Eight panel sockets in the foot of a robot arm take the plugs of its supply cables from below. This part holds them. Positions count from the foot's axis.

- It sits in a round recess of 100 mm diameter, against a step. The cable room above is 82 mm across.
- Four M4 threads in the step lie on a 90 mm circle, at 75°, 165°, 255° and 345°.
- Each socket has a 15 mm threaded body with two flats 13.5 apart, an 18 mm flange above and a nut of 17 across flats below. It goes in from above, already wired, and must not turn when its nut is tightened.
- An M4 earth stud is needed.
- A 3 mm sensor lead goes down at radius 14, at 120°, without chafing.
- Plugs are pushed in and pulled out by hand.
- Two are needed a year.

All the work is in the hole pattern, so this is a flat 3 mm disc of 6061-T6, cut by laser in one go. At 99 mm it drops into the recess with 0.5 mm all round.

The sockets stand on a 62 mm circle. Their flanges then reach radius 40 in a room of radius 41, so the circle can hardly grow. Neighbours are 23.7 mm apart, which leaves 4 mm between the corners of the nuts for a thin spanner. The first socket stands at 7.5°, so each fixing screw falls midway between two sockets.

Each hole is 15.3 mm with two flats 13.8 apart, which hold the socket while its nut is tightened. The earth stud takes the free middle. A 7 mm hole at radius 14 has room for a rubber grommet round the sensor lead.

CAD program (CadQuery, mm):

```python
"""Connector plate."""

import math
import cadquery as cq

CLEARANCE = {3: 3.4, 4: 4.5, 5: 5.5, 6: 6.6, 8: 9, 10: 11}
PANEL_D, PANEL_T, PANEL_PCD, PANEL_SCREWS, PANEL_START = 99, 3, 90, 4, 75
SOCKET_PCD, SOCKET_START, SOCKET_PLAY = 62, 7.5, 0.3
SOCKET_D = 15
SOCKET_FLATS = 13.5
POWER_SOCKETS = {"shoulder": dict(place=3, ways=7, keys=(0,)), "elbow": dict(place=7, ways=7, keys=(0, 90)),
                 "slide": dict(place=0, ways=7, keys=(0, 30)), "spindle": dict(place=6, ways=2, keys=(0, 60))}
FEEDBACK_SOCKETS = {"shoulder": dict(place=4, ways=19, keys=(0, 45)), "elbow": dict(place=1, ways=19, keys=(0, 120)),
                    "slide": dict(place=2, ways=19, keys=(0, 145)), "spindle": dict(place=5, ways=19, keys=(0, 155))}
GROMMET_R = 14
GROMMET_HOLE = 7
GROOVE_ANGLE = 120


def polar(r, angle):
    return r * math.cos(math.radians(angle)), r * math.sin(math.radians(angle))


def bolt_circle(pcd, count, start=0, centre=(0, 0)):
    return at_angles(pcd, [start + 360 * k / count for k in range(count)], centre)


def at_angles(pcd, angles, centre=(0, 0)):
    return [(centre[0] + x, centre[1] + y) for x, y in (polar(pcd / 2, a) for a in angles)]


SOCKET_SPOTS = bolt_circle(SOCKET_PCD, len(POWER_SOCKETS) + len(FEEDBACK_SOCKETS), SOCKET_START)
GROMMET_AT = polar(GROMMET_R, GROOVE_ANGLE)
PANEL_HOLES = [(CLEARANCE[4], [(0, 0), *bolt_circle(PANEL_PCD, PANEL_SCREWS, PANEL_START)]), (GROMMET_HOLE, [GROMMET_AT])]


def socket_hole():
    """Its two flats keep the socket from turning."""
    flats = cq.Workplane("XY").box(2 * SOCKET_D, SOCKET_FLATS + SOCKET_PLAY, 2 * PANEL_T)
    return cq.Workplane("XY").circle((SOCKET_D + SOCKET_PLAY) / 2).extrude(PANEL_T).intersect(flats)


plate = cq.Workplane("XY").circle(PANEL_D / 2).extrude(PANEL_T)
for d, spots in PANEL_HOLES:
    plate = plate.cut(cq.Workplane("XY").pushPoints(spots).circle(d / 2).extrude(PANEL_T))
for x, y in SOCKET_SPOTS:
    plate = plate.cut(socket_hole().translate((x, y, 0)))

result = plate
```
